We need the inboard plate of the frame that raises and lowers a track's front idler. There are two per robot, 24 a year.

Datum is its pivot, x forward, z up, idler raised. The pivot is a fixed 25 mm axle with a flanged bush, 29 mm outside, flange 4 mm thick on the hull side. Along the axle, 11 mm are free for plate and flange together.

What it holds:
- idler axle, M10 bolt, at (271, 53). For track tension it must move 30 mm away from the roller and 10 mm toward it, on the line joining the two;
- return roller axle, M6 bolt, at (-190, 98);
- spacers to the outboard plate, M6, at (73, 80) and (22, 79);
- two cross bars with 15.9 mm spigots at (218, 30) and (188, 43). They bring 2.5 kN and 150 N m into the plate from the lifting actuator.

It swings 21.5 degrees, in mud and water.

Only 11 mm are free on the axle, and the bush's flange takes 4, so the plate can be 6 mm thick with 1 mm to spare. The hardest-loaded places are the cross bars' holes. They stand 32.7 mm apart, so 150 N m makes a couple of 4.6 kN, and with half of the 2.5 kN a spigot carries at most 5.9 kN. On 16 x 5.5 mm that is 67 MPa, easy for S355.

The outline is a taut band round idler, front cross bar, pivot and roller, so the plate is deep where it bends. It is laser-cut. The 29 mm bush hole and the two 16 mm spigot holes are then bored, because they carry load by fit.

The tension slot is 62 x 11 mm on the line from idler to roller. It lets the bolt move 38 mm outward and 14 mm back. A long window and a 26 mm hole take out weight. The plate is painted.

The part in CadQuery (millimetres):

```python
"""Inner lever. Drawn in the robot's coordinates: x runs backward, y up from the ground, and the pivot lies at (-95, 140)."""

import math
import cadquery as cq

PIVOT = (-95, 140)
IDLER = (-366, 193)
ROLLER = (95, 238)
BUSH_D = 29
LEVER_T = 6
LEVER_SPACERS = [(-168, 220), (-117, 219)]  # the front one stands nearer to the road wheel, which it clears with the idler down
CROSS_BARS = [(-313, 170), (-283, 183)]
BAR_SPIGOT = 16
CLEAR = {2.5: 2.9, 3: 3.4, 4: 4.5, 5: 5.5, 6: 6.6, 8: 9, 10: 11}  # ISO 273


def polar(r, angle, at=(0, 0)):
    return (at[0] + r * math.cos(math.radians(angle)), at[1] + r * math.sin(math.radians(angle)))


def heading(a, b):
    return math.degrees(math.atan2(b[1] - a[1], b[0] - a[0]))


def toward(a, b, length):
    return polar(length, heading(a, b), a)


def wrap(*circles):
    """The outline of a taut band round circles (x, y, r), counter-clockwise."""
    pairs = list(zip(circles, circles[1:] + circles[:1]))
    normals = [heading(a, b) - math.degrees(math.acos((a[2] - b[2]) / math.dist(a[:2], b[:2]))) for a, b in pairs]
    band = cq.Workplane("XY").moveTo(*polar(circles[0][2], normals[0], circles[0]))
    for (_, b), leave, onward in zip(pairs, normals, normals[1:] + normals[:1]):
        sweep = (onward - leave) % 360
        band = band.lineTo(*polar(b[2], leave, b)).threePointArc(polar(b[2], leave + sweep / 2, b), polar(b[2], onward, b))
    return band.close()


slope = heading(IDLER, ROLLER)

window = (
    cq.Workplane("XY")
    .polyline([(-108, 215), (-78, 152), (52, 222), (50, 235)])
    .close()
    .extrude(LEVER_T)
    .edges("|Z")
    .filter(lambda e: e.Center().x < 0)
    .fillet(7)
    .edges("|Z")
    .filter(lambda e: e.Center().x > 0)
    .fillet(4)
)

result = (
    wrap((*toward(IDLER, ROLLER, -34), 22), (*CROSS_BARS[0], 22), (*PIVOT, 26), (*ROLLER, 17))
    .extrude(LEVER_T)
    .cut(window)
    .faces(">Z")
    .workplane(origin=(0, 0, 0))
    .pushPoints([toward(IDLER, ROLLER, -12)])
    .slot2D(62, CLEAR[10], slope)
    .cutThruAll()  # the tension slot
    .pushPoints([(-140, 171)])
    .hole(26)
    .pushPoints([PIVOT])
    .hole(BUSH_D)
    .pushPoints([ROLLER, *LEVER_SPACERS])
    .hole(CLEAR[6])
    .pushPoints(CROSS_BARS)
    .hole(BAR_SPIGOT)
)
```
